The right shank's shell ties a child's calf to a powered knee above and a lockable ankle joint below. Heights are measured down from the knee axis, x forward from it. The ankle axis is at 273 mm.

On the flat outer side, along x = −14.5:
- latch blocks, M4 at 133, 145, 191 and 203 mm;
- ankle joint, M4 at 220 and 232 mm, and a 10 mm boss at 253 mm.

All six screws enter T-nuts with 6 mm knurled barrels, through a steel bar inside that takes most of the ankle's moment.

A 38 mm calf strap has 4 mm rivets at x = 0, 90 mm down, on both sides. A sensor lead is tied on at (−46, 135) and (−43, 185) with 2.5 mm ties.

The lined calf is 70 mm wide at the top and 53 mm near the ankle. The knee bends to 110°, the foot moves 30° each way, and the heel's tendon must stay free of hard edges. Loads: 16.1 N·m from the knee, 20.8 N·m from the locked ankle. Ten a year.

A calf's shape and ten pieces a year suit polypropylene, vacuum formed over a mould. The wall is 3 mm, and the steel bar inside takes the ankle's 20.8 N·m.

- The front is open, with its edge at x = 9, so 6.9 mm of wall is left ahead of the strap's rivet holes. The inner side flares by 6° to release from the mould.
- The top edge is 54 mm below the knee at the sides and slopes down toward the back, where the thigh comes close in a deep bend.
- The back ends at 206 mm, which leaves the tendon free below that. The rim itself still crosses the tendon, so a 4 mm foam pad must line it and reach 8 mm past it; without the pad the shell must not be worn.
- The outer side runs on to 263 mm behind the ankle joint. That keeps 5 mm of wall under the boss's hole. The inner side reaches down almost as far, over the ankle bone.
- Holes are 5.9 mm for the T-nuts' press fit, 10.1 mm for the boss and 4.2 mm for rivets. Pairs of 3.2 mm holes, 7 mm apart, take the cable ties.

The model, in CadQuery:

```python
"""Shank shell right.

The origin is on the knee's axis: x forward, y up, so heights below the knee are negative, and z outward, with the flat outer side at z = -20.
"""

import math
import cadquery as cq

PAIR = 12  # between the two screws of a bracket or a quick release
BAR_T = 5
BAR_Z = -3
CRANK = 8
SHANK_BLOCKS = (-135, -193)
SHANK_X = -14.5  # the shank upright runs behind the knee's axis
BLOCK_FLOOR = 4
LATCH_Y = -10
SHELL_Z = BAR_Z - CRANK - BAR_T - BLOCK_FLOOR  # the shells' flat outer side
SHELL_T, SHELL_DRAFT, SHELL_FLAT, CROWN_FLAT = 3, 3, 8, 4  # the sides run straight to the front, to leave the mould
SHANK_ROWS = ((-290, 24, 34), (-240, 24, 31), (-212, 24, 31), (-114, 35, 37), (-36, 35, 37))
SHANK_EDGE = 9
SHANK_TRIM_TOP = ((SHANK_EDGE, -54, 10), (-24, -54, 20), (-66, -98, 0), (-66, -206, 0), (-36, -206, 14))
SHANK_TRIM_OUTER = ((-30, -263, 10), (-3, -263, 10), (SHANK_EDGE, -236, 20))  # it runs on behind the ankle joint
SHANK_TRIM_INNER = ((-34, -262, 16), (SHANK_EDGE, -262, 16))
SHANK_SPLIT = -50  # the inner side reaches down over the ankle bone
RIVET_HOLE = 4.2
RIVET_BACK = 9
CALF_STRAP = (-90, -90)
NUT_HOLE = 5.9
ANKLE_Y = -273
TANG_SCREW = 41
BOSS_Y = 20
BOSS_HOLE = 10.1
LEAD_TIES, TIE_SPAN, TIE_HOLE = ((-135, -46), (-185, -43)), 7, 3.2  # (y, x) on the shank shell


def sin(a):
    return math.sin(math.radians(a))


def cos(a):
    return math.cos(math.radians(a))


def polar(r, a):
    return cq.Vector(r * cos(a), r * sin(a))


def outline(corners, z, depth):
    """A prism from z through (x, y, corner radius)."""
    body = cq.Workplane("XY", origin=(0, 0, z)).polyline([c[:2] for c in corners]).close().extrude(depth)
    for x, y, r in corners:
        if r:
            body = body.edges("|Z").edges(cq.NearestToPointSelector((x, y, z + depth / 2))).fillet(r)
    return body


BLOCK_SCREWS = (LATCH_Y, LATCH_Y + PAIR)


def flow(a, b, start, end, at):
    """A size that flows from a to b between two places."""
    f = min(max((at - start) / (end - start), 0), 1)
    return a + (b - a) * f * f * (3 - 2 * f)


def radii(rows, y):
    """A shell's two radii at y."""
    for (y0, *a), (y1, *b) in zip(rows, rows[1:]):
        if y <= y1 or y1 == rows[-1][0]:
            return [flow(p, q, y0, y1, y) for p, q in zip(a, b)]


def shell_points(rows, bar_x, y, inset, front):
    """The section's corners and the middles of its two arcs, from the outer front edge round the back."""
    outer, inner = radii(rows, y)
    lean = [p - q for p, q in zip(radii(rows, y + 0.5), radii(rows, y - 0.5))]

    def steep(a):
        if a <= 90:
            slope = lean[0] * (1 - cos(a))
        else:
            slope = lean[0] * (sin(a) - cos(a)) + lean[1] * (1 - sin(a) - cos(a))
        return inset * (math.hypot(1, slope) - 1)

    first = cq.Vector(bar_x - SHELL_FLAT, SHELL_Z - outer)
    second, end = first + cq.Vector(inner - outer, -CROWN_FLAT), 180 - 2 * SHELL_DRAFT
    arcs = [centre + polar(r - inset - steep(a), 90 + a) for centre, r, a in
            ((first, outer, 0), (first, outer, 45), (first, outer, 90), (second, inner, 90), (second, inner, 45 + end / 2), (second, inner, end))]
    last = arcs[-1] + polar((front - arcs[-1].x) / cos(2 * SHELL_DRAFT), -2 * SHELL_DRAFT)
    return [cq.Vector(p.x, y, p.y) for p in (cq.Vector(front, arcs[0].y), *arcs, last)]


def limb(rows, bar_x, inset, front):
    """The limb's form, inset from the shell's outside: with the wall as inset, it is the mould."""
    sections, count = [], round((rows[-1][0] - rows[0][0]) / 12)
    for k in range(count + 1):
        p = shell_points(rows, bar_x, rows[0][0] + (rows[-1][0] - rows[0][0]) * k / count, inset, front)
        sections.append(cq.Wire.assembleEdges([
            cq.Edge.makeLine(p[0], p[1]),
            cq.Edge.makeThreePointArc(p[1], p[2], p[3]),
            cq.Edge.makeLine(p[3], p[4]),
            cq.Edge.makeThreePointArc(p[4], p[5], p[6]),
            cq.Edge.makeLine(p[6], p[7]),
            cq.Edge.makeLine(p[7], p[0]),
        ]))
    return cq.Workplane(obj=cq.Solid.makeLoft(sections))


def inner_side(rows, bar_x, y, x):
    """A place on a shell's inner side: z points away from the leg, y forward."""
    return cq.Plane(shell_points(rows, bar_x, y, 0, x)[-1], xDir=(0, 1, 0), normal=(-sin(2 * SHELL_DRAFT), 0, -cos(2 * SHELL_DRAFT)))


def on_shell(rows, bar_x, y, x):
    """A place on a shell's outer side, z pointing out."""
    def point(y, x):
        r, behind = radii(rows, y)[0], max(bar_x - SHELL_FLAT - x, 0)
        return cq.Vector(x, y, SHELL_Z - r + math.sqrt(r * r - behind * behind))
    along = point(y, x + 0.1) - point(y, x)
    return cq.Plane(point(y, x), xDir=along, normal=along.cross(point(y + 0.1, x) - point(y, x)))


TANG_SCREWS = [TANG_SCREW + k * PAIR for k in (0, 1)]
SHANK_NUTS = [y + s for y in SHANK_BLOCKS for s in BLOCK_SCREWS]
SHANK_NUTS += [ANKLE_Y + y for y in TANG_SCREWS]
OUTER_SIDE = cq.Plane((0, 0, SHELL_Z))
RIVET_X = SHANK_EDGE - RIVET_BACK

# (place with z pointing out of the shell, points on it, diameter)
SHANK_HOLES = [
    (OUTER_SIDE, [(SHANK_X, y) for y in SHANK_NUTS], NUT_HOLE),
    (OUTER_SIDE, [(RIVET_X, CALF_STRAP[0])], RIVET_HOLE),
    (inner_side(SHANK_ROWS, SHANK_X, CALF_STRAP[1], RIVET_X), [(0, 0)], RIVET_HOLE),
    (OUTER_SIDE, [(SHANK_X, ANKLE_Y + BOSS_Y)], BOSS_HOLE),
]
SHANK_HOLES += [(on_shell(SHANK_ROWS, SHANK_X, *p), [(TIE_SPAN / 2, 0), (-TIE_SPAN / 2, 0)], TIE_HOLE) for p in LEAD_TIES]


def shell(rows, bar_x, edge, trim, holes):
    part = limb(rows, bar_x, 0, edge + 5).intersect(trim).cut(limb(rows, bar_x, SHELL_T, edge + 10))
    for place, points, d in holes:
        part = part.cut(cq.Workplane(place).pushPoints(points).circle(d / 2).extrude(1.5 * SHELL_T, both=True))
    return part


def side_trims(outer, inner, split_z):
    """What a shell keeps, seen from its outer side as far as split_z, and from its inner side beyond."""
    return outline(outer, 0, split_z).union(outline(inner, split_z, 2 * split_z))


result = shell(SHANK_ROWS, SHANK_X, SHANK_EDGE, side_trims(SHANK_TRIM_TOP + SHANK_TRIM_OUTER, SHANK_TRIM_TOP + SHANK_TRIM_INNER, SHANK_SPLIT), SHANK_HOLES)
```
